The pad of a window cleaning robot turns at about 62 rpm, driven by a steel worm at 6,700 rpm; the part to design is the wheel between them. The worm is single-start and right-hand, module 0.7, with a 6 mm pitch diameter and a 6.7° lead, and its axis passes 41.06 mm from the wheel's. It is already in its case when the wheel goes in along the wheel's own axis. The wheel's shaft is 7.95 mm across with a 6 mm square. A shoulder lies 3.7 mm below the worm's height, and a clip 3.6 mm above it. The case leaves a round bay 78.4 mm across. Pad torque is 1.49 N m rated and 2.42 N m at most, in grease. The yearly number is 120,000.

Speed and centre distance settle the teeth: 6,700 / 62 asks for 108, and their pitch radius of 38.06 mm plus the worm's 3 mm makes 41.06 mm. At the pitch line the load is 39 N rated and 64 N at most. Acetal slides well on greased steel, but its life under this load needs an endurance run.

The teeth are straight helical ones, 8 mm wide. A throated wheel would touch the worm over more of its flank, but it couldn't pass the worm along its own axis. This one screws into mesh.

The blank is moulded and the teeth are hobbed on its own bore, so they run true to the shaft in spite of uneven shrinkage. To keep wall thickness even, a 2 mm web with six ribs on each face joins hub and rim. The bore is a 6.1 mm square with rounded corners. The hub is 7.1 mm long and has 0.2 mm of play between shoulder and clip.

CAD program (FreeCAD, mm):

```python
"""Worm wheel."""

import math
import FreeCAD as App
import Part
from FreeCAD import Vector

MODULE, TEETH, PRESSURE_ANGLE, BACKLASH = 0.7, 108, 20, 0.15
WORM_PITCH_D = 6  # a slim worm has a steeper lead than a thick one, slides more slowly and loses less
LEAD_ANGLE = math.degrees(math.asin(MODULE / WORM_PITCH_D))
LEAD = math.pi * MODULE / math.cos(math.radians(LEAD_ANGLE))
GEAR_PITCH_R = TEETH * LEAD / (2 * math.pi)
GEAR_TIP_R = GEAR_PITCH_R + MODULE
GEAR_W = 8
GEAR_HUB = (-3.7, 3.4)
SHAFT_D = 7.95
SHAFT_FLATS = 6


def polar(r, angle):
    return Vector(r * math.cos(math.radians(angle)), r * math.sin(math.radians(angle)), 0)


def turned(points):
    """An (r, z) outline revolved about Z."""
    outline = [Vector(r, 0, z) for r, z in points]
    face = Part.Face(Part.makePolygon(outline + outline[:1]))
    return face.revolve(Vector(0, 0, 0), Vector(0, 0, 1), 360)


def square_bore():
    """Slides on the pad shaft's square."""
    h, flats = GEAR_W / 2, SHAFT_FLATS + 0.1
    bore = Part.makeCylinder(SHAFT_D / 2 + 0.075, GEAR_W, Vector(0, 0, -h))
    return bore.common(Part.makeBox(flats, flats, GEAR_W, Vector(-flats / 2, -flats / 2, -h)))


def make_gear_blank():
    """The worm wheel as moulded, about its middle plane."""
    h, hub, rim = GEAR_W / 2, 6.5, GEAR_PITCH_R - 2.7
    blank = turned([(0, GEAR_HUB[0]), (hub, GEAR_HUB[0]), (hub + 0.1, -1), (rim - 0.1, -1), (rim, -h), (GEAR_TIP_R, -h),
                    (GEAR_TIP_R, h), (rim, h), (rim - 0.1, 1), (hub + 0.1, 1), (hub, GEAR_HUB[1]), (0, GEAR_HUB[1])])
    ribs = []
    for z in (1, 1 - h):
        rib = Part.makeBox(rim - hub + 2, 1.2, h - 2, Vector(hub - 1, -0.6, z))
        ribs += [rib.rotated(Vector(0, 0, 0), Vector(0, 0, 1), 60 * k) for k in range(6)]
    return blank.multiFuse(ribs).removeSplitter().cut(square_bore())


def tooth_outline(turn):
    """Involute teeth in the transverse plane, the first one's middle turned from +X."""
    alpha = math.atan(math.tan(math.radians(PRESSURE_ANGLE)) / math.cos(math.radians(LEAD_ANGLE)))
    base = GEAR_PITCH_R * math.cos(alpha)

    def involute(a):
        return math.tan(a) - a

    def half(r):
        return math.degrees((LEAD / 2 - BACKLASH) / (2 * GEAR_PITCH_R) + involute(alpha) - involute(math.acos(base / r)))

    radii, edges = (GEAR_PITCH_R - 1.25 * MODULE, GEAR_PITCH_R, GEAR_TIP_R + 0.1), []
    for k in range(TEETH):
        middle = turn + 360 / TEETH * k
        rise, fall = ([polar(r, middle + side * half(r)) for r in radii] for side in (-1, 1))
        following = polar(radii[0], middle + 360 / TEETH - half(radii[0]))
        edges += [Part.Arc(*rise).toShape(), Part.LineSegment(rise[2], fall[2]).toShape(),
                  Part.Arc(*fall[::-1]).toShape(), Part.LineSegment(fall[0], following).toShape()]
    return Part.Wire(edges)


def make_worm_wheel():
    h = GEAR_W / 2 + 0.5
    twist = math.degrees(h * math.tan(math.radians(LEAD_ANGLE)) / GEAR_PITCH_R)  # right-hand helix
    outlines = [tooth_outline(s * twist).translated(Vector(0, 0, s * h)) for s in (-1, 1)]
    wheel = Part.makeLoft(outlines, True, True)
    return wheel.common(make_gear_blank()).removeSplitter()


result = make_worm_wheel()
Part.show(result)
```
